- A spring cylinder swings on two pivots behind a robot's shoulder. The inner pivot is part of the frame; this piece carries the outer one, and comes off so that the cylinder can be lowered in.
- Datum: the pivot axis where it meets the frame's flat mounting face; x forward, z up.
- Pivot: a pressed-in bush, 50 × 55 × 30 mm long, flush with the mounting face. The cylinder turns 1 mm inside that face.
- Frame: M12 threads at (13, −124), (75, −124), (99, −170), (37, −170). Dowel holes 16 H7, 20 deep, at (44, −124), (68, −170), (7, −168), for dowels 40 mm long.
- Load: 12.5 kN forward, between 12° below and 30° above level, at every swing of the arm.
- Oil mist and dust. 1,500 a year.

The load pulls forward, far above the fastenings, so the bracket is a lever standing on its screws. Ductile iron, sand-cast, gives it a full 40 mm thickness at little cost, with a flat back to mill.

The outline tapers from a foot about 150 mm wide to a rounded head around the pivot. At the upper row of holes, 12.5 kN on 124 mm bends a section about 141 mm wide: roughly 13 MPa.

The fastenings work harder. If friction carried nothing, the worst dowel would see about 22 kN, or 110 MPa in shear. All three must therefore share, so their holes are reamed to H7 within a position of 0.015 mm.

The bush's bore is 30 mm deep and stops in solid iron, which closes the outer end against dust. The screw heads sit on spot faces 2 mm deep, so the cast outer face needs no milling.

CAD program (CadQuery, mm):

```python
"""Bearing bracket, in the robot's coordinates: x forward, z up, y to the left.

The brief's datum lies at (-365, -425, 670); the frame is on its +y side, this piece on its -y side.
"""

import cadquery as cq

CLEARANCE = 13.5  # M12
CAP_HEAD = 18  # ISO 4762, M12
DRILL_POINT = 0.6  # its slope, at 118 degrees

DRAFT = 1.5
STOCK = 3  # on the machined faces of sand castings
SPOT_DEPTH = 2  # of the spot faces under screw heads
LEAD_IN = 1
PIVOT, BALANCER_Y, CRADLE_HALF = (-365, 670), -225, 200
BRACKET_FACE, BRACKET_THICKNESS = BALANCER_Y - CRADLE_HALF, 40
BRACKET_SPOTS, BRACKET_DOWELS = [(-352, 546), (-290, 546), (-266, 500), (-328, 500)], [(-321, 546), (-297, 500), (-358, 502)]
PIVOT_BUSH_OUTSIDE, PIVOT_BUSH_WIDTH = 55, 30
DOWEL, DOWEL_DEPTH = 16, 22


def revolved(points, spot):
    """An outline of (radius, height), revolved about the bracket face's normal at the spot."""
    return (
        cq.Workplane("XY", origin=(spot[0], BRACKET_FACE, spot[1]))
        .polyline(points)
        .close()
        .revolve(360, (0, 0, 0), (0, 1, 0))
    )


corners = [
    (PIVOT[0] - 76, PIVOT[1] + 45),
    (-378, 474),
    (-226, 474),
    (PIVOT[0] + 30, PIVOT[1] + 70),
]
shape = (
    cq.Sketch()
    .polygon([*corners, corners[0]])
    .vertices("<Y")
    .fillet(20)
    .reset()
    .vertices("<X or >Y")
    .fillet(54)
    .reset()
)

# drawn up from the parting with draft, its far edges rounded
bracket = (
    cq.Workplane("XZ", origin=(0, BRACKET_FACE + STOCK, 0))
    .placeSketch(shape)
    .extrude(BRACKET_THICKNESS + STOCK, taper=DRAFT)
    .faces("<Y")
    .edges()
    .fillet(10)
)

# the casting's stock comes off the round face
skim = (
    cq.Workplane("XZ", origin=(PIVOT[0], BRACKET_FACE + 2 * STOCK, PIVOT[1]))
    .circle(600 / 2)
    .extrude(2 * STOCK)
)
bracket = bracket.cut(skim)

# the pivot bush's bore, with a lead-in
r = PIVOT_BUSH_OUTSIDE / 2
bore = revolved(
    [(0, 0), (r + LEAD_IN, 0), (r, -LEAD_IN), (r, -PIVOT_BUSH_WIDTH), (0, -PIVOT_BUSH_WIDTH)],
    PIVOT,
)
bracket = bracket.cut(bore)

# screw holes, from the outer face
bracket = (
    bracket.copyWorkplane(cq.Workplane("XZ", origin=(0, BRACKET_FACE - BRACKET_THICKNESS, 0)))
    .pushPoints(BRACKET_SPOTS)
    .cboreHole(CLEARANCE, CAP_HEAD + 2, SPOT_DEPTH)
)

# reamed dowel seats, with the drill's point below
r, depth = DOWEL / 2, DOWEL_DEPTH + 1
for spot in BRACKET_DOWELS:
    bracket = bracket.cut(
        revolved([(0, 0.5), (r, 0.5), (r, -depth), (0, -depth - DRILL_POINT * r)], spot)
    )

result = bracket
```
